Folding arm for two corners of a quadcopter; 400,000 a year. It carries a motor, a gear pair and a rotor. Datum: pivot axis, x along the arm, z from the ground, mm.

- Pivot: 5 mm journal between collars at z 18.55 and 25.3. The arm folds 132.7° toward +y; open, it stops on a face at x −7.05, on the −y side.
- Motor: 8.5 × 20 at x 27.85, top at z 26.9, pushed in from below; its 4.2 pinion passes upward.
- Rotor: x 40, in two 2 × 5 × 2.5 ball bearings, outer faces z 15.6 and 29.2. Lift 0.5 N, torque 6 mN·m.
- Gear: 21.4 across, z 29.8–31.8.
- Cover below, from z 18.6: 1.4 mm screws at (18.6, 0), (42.5, ±9.3).
- Two 0.8 mm motor leads, plug already fitted, pass round the pivot and out of the top.
- Accessory guard: two 2 mm pegs at y ±4, z 23.4, in the outer end.
- The motor needs cooling air.

The arm must hold motor and rotor axes 12.15 mm apart, so both seats belong in one moulding. ABS with 1.1 mm walls suits the small loads: 0.5 N at 40 mm is only 20 N·mm at the pivot.

The beam is a channel open below, 14 mm wide and 6.6 mm high, which hides the leads. It ends in a 27 mm cup round the gear. A 1 mm deck under the gear has four air holes and a 5 mm hole for the pinion.

A 7.4 mm tower holds a bearing at each end. Bearings and motor sit between six pointed ribs that flatten as they go in, which takes up moulding scatter.

The root is round on the folding side and square on the other, and that heel meets the stop. A curved slot lets the leads climb out, and a 1.2 mm gate through the rim admits them with the plug on. From the pivot to x 8 the roof is 1.8 mm thick to make up for the slot; behind the pivot it stays at 1.1 mm.

CAD program (build123d, mm):

```python
"""Arm B. The arm that folds anticlockwise: front left and rear right."""

import functools
import math
from build123d import *

WALL = 1.1  # shells and arms
RIB = 1.0
DRAFT = math.tan(math.radians(1))
FINE_DRAFT = math.tan(math.radians(0.6))  # ribs, bosses and bores
CRUSH = 0.2  # interference of crush ribs: twice a moulding's tolerance
SEAT_PLAY, CRUSH_RIBS = 0.1, range(30, 360, 60)  # between the ribs a seat is clear
LEAD_IN = 0.3
BOSS = 3.2
PILOT = 1.1
REACH = 40  # pivot to rotor
JOURNAL = 5
JOURNAL_PLAY = 0.2
ARM_W, ARM_CHAMFER = 7, 1.3  # half width
ARM_BOTTOM, ARM_TOP = 18.6, 25.2
CUP_R, CUP_IN_R, CUP_TOP = 13.5, 11.6, 32
LOBE_R, LOBE_IN_R = 6, 4.2
DECK_BOTTOM, DECK_TOP = 26.9, 27.9
AIR_HOLE, AIR_HOLE_R, AIR_HOLE_ANGLES, PINION_HOLE = 4.4, 7.4, (-118, -28, 28, 118), 5  # in the deck
TOWER_D, TOWER_BOTTOM, TOWER_TOP = 7.4, 15.6, 29.2
HUB_RIBS = (55, 95, 135, 180)  # carry the heel's load on its stop to the hub
ROOT_ROOF, ROOT_ROOF_END = 1.8, 8  # thicker from the pivot to x 8, since the wires' slot leaves it to carry the arm's twist
WIRE_R, WIRE_W, WIRE_SLOT = 4.7, 1.8, (-40, -150)  # the wires' way round the hub, and where they climb out
WIRE_GATE = 1.2  # opens that slot through the root's rim, so that a lead is laid in with its plug on
COVER = 1.0
FOOT_SCREWS = [(18.6, 0), (REACH + 2.5, 9.3), (REACH + 2.5, -9.3)]
FOOT_SCREW_Z, FOOT_BOSS_Z = 19.8, 20.7
GUARD_W, GUARD_Z, GUARD_H, GUARD_SEAT_R = 7.7, 23.4, 4.4, 12.4  # the recess that takes the guard
GUARD_PEG = 2
GUARD_PEG_Y = 4
GUARD_PAD_R = 11.2
MODULE, GEAR_TEETH, PINION_TEETH = 0.3, 70, 11
MOTOR_X = REACH - MODULE * (GEAR_TEETH + PINION_TEETH) / 2
MOTOR_D = 8.5
BEARING_D = 5
BEARING_W = 2.5


def oblong(x0, x1, y0, y1, radius=0):
    return [(x0, y0, radius), (x1, y0, radius), (x1, y1, radius), (x0, y1, radius)]


def contour(corners, z=0, inset=0):
    """The wire at height z through corners that run anticlockwise, moved in by inset."""
    points = [Vector(c[0], c[1], z) for c in corners]
    arcs = []
    for k, (_, _, radius) in enumerate(corners):
        come, go = (points[k] - points[k - 1]).normalized(), (points[(k + 1) % len(points)] - points[k]).normalized()
        turn = math.atan2(come.cross(go).Z, come.dot(go))
        inward = Vector(0, 0, 1).cross(come + go).normalized()
        tip = points[k] + inward * (inset / math.cos(turn / 2))
        radius = max(radius - math.copysign(1, turn) * inset, 0.15) if radius else 0
        leg = radius * abs(math.tan(turn / 2))
        arcs.append((tip - come * leg, tip + inward * math.copysign(radius / math.cos(turn / 2) - radius, turn), tip + go * leg))
    edges = []
    for arc, following in zip(arcs, arcs[1:] + arcs[:1]):
        if (arc[0] - arc[2]).length > 1e-6:
            edges.append(Edge.make_three_point_arc(*arc))
        edges.append(Edge.make_line(arc[2], following[0]))
    return Wire(edges)


def stack(corners, *levels):
    """An outline lofted straight through levels (z, inset): draft, chamfers and lead-ins."""
    return Solid.make_loft([contour(corners, z, inset) for z, inset in levels], ruled=True)


def turned(*profile, at=(0, 0)):
    """An upright round body from the points (radius, z) of its side."""
    with BuildPart() as body:
        with BuildSketch(Plane.XZ):
            with BuildLine():
                Polyline((0, profile[0][1]), *profile, (0, profile[-1][1]), close=True)
            make_face()
        revolve(axis=Axis.Z)
    return Pos(*at) * body.solid()


def pin(d, z0, z1, at=(0, 0), slope=FINE_DRAFT):
    """A round boss or bore, d across at z0 and narrowing toward z1."""
    return turned((d / 2, z0), (d / 2 - slope * abs(z1 - z0), z1), at=at)


def rod(d, z0, z1, at=(0, 0)):
    """A plain cylinder: a rod, or a hole where it is taken away."""
    return pin(d, z0, z1, at, 0)


def rib(x0, x1, y0, y1, tip, root, radius=0):
    """An upright rib or slot of these sizes at the height of its tip, thickening toward its root."""
    return stack(oblong(x0, x1, y0, y1, radius), (tip, 0), (root, -FINE_DRAFT * abs(root - tip)))


def boss(d, tip, root, at=(0, 0)):
    """A boss, d across at its tip and thickening toward its root."""
    return pin(d, tip, root, at, -FINE_DRAFT)


def bore(d, mouth, floor, at=(0, 0), lead=LEAD_IN):
    """A moulded hole, d across at its floor, with a lead-in at its mouth."""
    way, wide = math.copysign(1, floor - mouth), d / 2 + FINE_DRAFT * abs(floor - mouth)
    return turned((wide + lead + 0.01, mouth - way * 0.01), (wide, mouth + way * lead), (d / 2, floor), at=at)


def polar(radius, degrees, centre=0):
    return (centre + radius * math.cos(math.radians(degrees)), radius * math.sin(math.radians(degrees)))


def arm_beam(inset=0):
    """The arm from its root to the cup: round on the side that folds, with a square heel on the other."""
    plan = [(-ARM_W, -ARM_W, ARM_W - 0.1), (REACH - 6, -ARM_W, 0), (REACH - 6, ARM_W, 0), (-ARM_W, ARM_W, 0)]
    edge = ARM_TOP - ARM_CHAMFER - 0.4 * inset
    top, side = ARM_TOP - inset, inset + DRAFT * (edge - ARM_BOTTOM)
    return stack(plan, (ARM_BOTTOM - bool(inset), inset), (edge, side), (top, side + top - edge))


def cross_rib(x0, x1, y, tip, root):
    return rib(x0, x1, y - RIB / 2, y + RIB / 2, tip, root)


def arm_room(inset=WALL):
    """The channel in the arm and the hollow under the cup's deck."""
    ceiling = DECK_BOTTOM + (WALL - inset)
    return [arm_beam(inset), pin(2 * (CUP_R - inset), ARM_BOTTOM - 1, ceiling, (REACH, 0), DRAFT)]


def seat(d, mouth, floor, x):
    return bore(d + SEAT_PLAY, mouth, floor, (x, 0))


def crush_ribs(d, mouth, floor, x):
    """Pointed ribs in a seat, which the motor or the bearing flattens."""
    r, depth = 0.25, floor - mouth
    return [turned((0.05, mouth + 0.15 * depth), (r, mouth + 0.4 * depth), (r, floor), at=polar((d - CRUSH) / 2 + r, a, x)) for a in CRUSH_RIBS]


SEATS = {
    "motor": (MOTOR_D, ARM_BOTTOM + COVER + 0.1, DECK_BOTTOM, MOTOR_X),
    "upper bearing": (BEARING_D, TOWER_TOP, TOWER_TOP - BEARING_W, REACH),
    "lower bearing": (BEARING_D, TOWER_BOTTOM, TOWER_BOTTOM + BEARING_W, REACH)}


def guard_recess(play=0):
    """The shallow window in the cup's outer wall, out into the open."""
    window = oblong(-GUARD_W, GUARD_W, GUARD_Z - GUARD_H / 2, GUARD_Z + GUARD_H / 2)
    with BuildPart() as recess:
        add(Plane.YZ * stack(window, (REACH + 8, play + 0.1), (REACH + CUP_R + 1, play - 0.02)))
        add(rod(2 * GUARD_SEAT_R, 0, 40, (REACH, 0)), mode=Mode.SUBTRACT)
    return recess.part


def guard_holes():
    return [Plane.YZ * rod(GUARD_PEG, REACH + CUP_R, REACH + 9, (y, GUARD_Z)) for y in (-GUARD_PEG_Y, GUARD_PEG_Y)]


@functools.cache
def make_arm_a():
    """The arm that folds clockwise: rear left and front right."""
    rim = lambda r: [(r, ARM_BOTTOM), (r - DRAFT * (CUP_TOP - ARM_BOTTOM), CUP_TOP - 0.45), (r - 0.7, CUP_TOP)]
    rotor, motor, tower = (REACH, 0), (MOTOR_X, 0), TOWER_D / 2
    ceiling, deck, under = ARM_TOP - WALL / 2, DECK_BOTTOM + 0.3, ARM_BOTTOM + COVER + 0.1
    with BuildPart() as guard_pad:
        add(pin(2 * CUP_R - WALL, under, deck, rotor))
        add(pin(2 * GUARD_PAD_R, under, DECK_TOP, rotor), mode=Mode.SUBTRACT)
        add(rib(REACH, REACH + 20, -GUARD_W - 0.3, GUARD_W + 0.3, under, DECK_TOP), mode=Mode.INTERSECT)
    with BuildPart() as webs:  # tie the motor's sleeve to the side walls
        add(arm_room(WALL / 2))
        add(rib(MOTOR_X - 2.8, MOTOR_X + 2.4, -ARM_W, ARM_W, under, DECK_TOP), mode=Mode.INTERSECT)
    with BuildPart() as hub_ribs:
        add([Rot(Z=a) * cross_rib(JOURNAL / 2 + 0.5, 2 * ARM_W, 0, ARM_BOTTOM + 1, ARM_TOP) for a in HUB_RIBS])
        add(rib(0, ROOT_ROOF_END, -ARM_W, ARM_W, ARM_TOP - ROOT_ROOF, ARM_TOP))
        add(arm_beam(WALL / 2), mode=Mode.INTERSECT)
    with BuildPart() as wire_slot:
        with BuildSketch(Plane.XY.offset(ARM_TOP - ROOT_ROOF - 0.1)):
            SlotArc(Edge.make_three_point_arc(*[polar(WIRE_R, a) for a in (WIRE_SLOT[0], sum(WIRE_SLOT) / 2, WIRE_SLOT[1])]), WIRE_W)
        extrude(amount=3)
        add(Rot(Z=WIRE_SLOT[1]) * rib(WIRE_R, ARM_W + 1, -WIRE_GATE / 2, WIRE_GATE / 2, ARM_TOP + 1, ARM_BOTTOM - 1))
    with BuildPart() as arm:
        # beam, cup and lobe, hollowed from below up to the deck and from above down to it
        add([arm_beam(), turned(*rim(CUP_R), at=rotor), turned(*rim(LOBE_R), at=motor)])
        add([*arm_room(), boss(2 * CUP_IN_R, DECK_TOP, CUP_TOP + 1, rotor), boss(2 * LOBE_IN_R, DECK_TOP, CUP_TOP + 1, motor)], mode=Mode.SUBTRACT)
        # hub, motor sleeve, bearing tower, screw bosses and ribs
        add([boss(JOURNAL + 2 * WALL, ARM_BOTTOM, ceiling), hub_ribs.part, guard_pad.part])
        add([webs.part, boss(MOTOR_D + 2 * WALL, under, deck, motor)])
        add(turned((tower - 0.1, TOWER_BOTTOM), (tower + 0.05, DECK_BOTTOM + 0.5), (tower - 0.1, TOWER_TOP), at=rotor))
        add([boss(BOSS, FOOT_BOSS_Z, ceiling if x < MOTOR_X else deck, (x, y)) for x, y in FOOT_SCREWS])
        for x, y in FOOT_SCREWS[1:]:
            add(Pos(*rotor) * Rot(Z=math.degrees(math.atan2(y, x - REACH))) * cross_rib(3, CUP_R - 0.8, 0, under + 2, deck))
        # bores
        add([bore(JOURNAL + JOURNAL_PLAY - 0.04, ARM_BOTTOM, ARM_TOP + 0.1), *[seat(*sizes) for sizes in SEATS.values()]], mode=Mode.SUBTRACT)
        add([pin(BEARING_D - 0.5, TOWER_BOTTOM, TOWER_TOP - 1, rotor), rod(PINION_HOLE, DECK_BOTTOM - 1, DECK_TOP + 1, motor)], mode=Mode.SUBTRACT)
        add([bore(PILOT, FOOT_BOSS_Z, FOOT_SCREW_Z + 4.5, at, 0.2) for at in FOOT_SCREWS], mode=Mode.SUBTRACT)
        add([ridge for sizes in SEATS.values() for ridge in crush_ribs(*sizes)])
        # ways for cooling air and wires
        add([rod(AIR_HOLE, DECK_BOTTOM - 0.2, DECK_TOP + 1, polar(AIR_HOLE_R, a, REACH)) for a in AIR_HOLE_ANGLES], mode=Mode.SUBTRACT)
        add([wire_slot.part, rib(MOTOR_X - 6, MOTOR_X - 3, -1.1, 1.1, ARM_TOP - 2, ARM_BOTTOM)], mode=Mode.SUBTRACT)
        add([guard_recess(), *guard_holes()], mode=Mode.SUBTRACT)
    return arm.part


with BuildPart() as arm:
    add(make_arm_a())
    mirror(about=Plane.XZ, mode=Mode.REPLACE)

result = arm.part
```
